Three idlers in a row carry the drive from one axle of a sewer crawler to the next, and the maker needs 1,800 a year. Each turns on a fixed 8 mm pin through an HK0808 needle bearing, 12 mm outside and 8 mm long, between two aluminium walls 9 mm apart. The axle gears have 28 teeth of module 1.5, 20°, 7.5 mm wide, with their axes 39 mm from the nearest idler's, while idler pins stand 36 mm apart; a tooth carries up to 524 N, the bearing twice that, and the case is greased.

Equal idlers 36 mm apart at module 1.5 have 24 teeth, and these also suit the 39 mm distance to the axle gear.

Each tooth is loaded on one flank by the gear before and on the other by the gear after, so bending reverses every turn. I use 16MnCr5, hobbed, case-hardened and ground. Root stress is about 524 / (7.5 × 1.5 × 0.34) = 137 MPa.

The 11.985 mm bore holds the needle cup by its press fit. About 10 mm of metal remains between bore and tooth root, so the press fit hardly strains the teeth.

The gear is 8.6 mm long, which leaves 0.2 mm to each wall. The teeth are only 7.8 mm wide. A 17 mm ring at each end stands 0.4 mm proud, so if the gear drifts sideways a small smooth face rubs, not the tooth ends.

CAD program (CadQuery, mm):

```python
"""Idler gear. z runs along its axis from the crawler's middle plane, so the two walls lie at 51 and 60."""

import math
import cadquery as cq

MODULE = 1.5
IDLER_TEETH = 24
BACKLASH = 0.12
GEAR_FLOOR = 51
GEAR_ROOF = 60
IDLER_BORE = 11.985


def flank(module, teeth, backlash):
    """One flank of a 20 degree involute tooth on +x, from root to tip, as (radius, angle)."""
    r = module * teeth / 2
    base, root, tip = r * math.cos(math.radians(20)), r - 1.25 * module, r + module
    involute = lambda at_r: math.tan(math.acos(base / at_r)) - math.acos(base / at_r)
    half = lambda at_r: math.pi / 2 / teeth - backlash / 2 / r + involute(r) - involute(max(at_r, base))
    low = max(base, root)
    return [(at_r, half(at_r)) for at_r in ([root] if root < base else []) + [low, (low + tip) / 2, tip]]


def gear(module, teeth, backlash, z0, z1):
    """A gear with a tooth on +x, between z0 and z1."""
    side, step = flank(module, teeth, backlash), math.tau / teeth
    polar = lambda r, a: (r * math.cos(a), r * math.sin(a))
    root, tip = side[0], side[-1]
    wp = cq.Workplane("XY", origin=(0, 0, z0)).moveTo(*polar(root[0], -root[1]))
    for k in range(teeth):
        up, down = ([polar(r, k * step + s * a) for r, a in side] for s in (-1, 1))
        if len(side) > 3:
            wp = wp.lineTo(*up[1])
        wp = wp.threePointArc(up[-2], up[-1])
        wp = wp.threePointArc(polar(tip[0], k * step), down[-1])
        wp = wp.threePointArc(down[-2], down[-3])
        if len(side) > 3:
            wp = wp.lineTo(*down[0])
        wp = wp.threePointArc(polar(root[0], (k + 0.5) * step), polar(root[0], (k + 1) * step - root[1]))
    return wp.close().extrude(z1 - z0)


hub = cq.Workplane("XY", origin=(0, 0, GEAR_FLOOR + 0.2)).circle(17 / 2).extrude(GEAR_ROOF - GEAR_FLOOR - 0.4)

idler = (
    gear(MODULE, IDLER_TEETH, BACKLASH, GEAR_FLOOR + 0.6, GEAR_ROOF - 0.6)
    .union(hub)
    .faces(">Z")
    .workplane(origin=(0, 0, 0))
    .hole(IDLER_BORE)
    .faces("<Z or >Z")
    .edges(cq.selectors.RadiusNthSelector(0))
    .chamfer(0.3)
)

result = idler
```
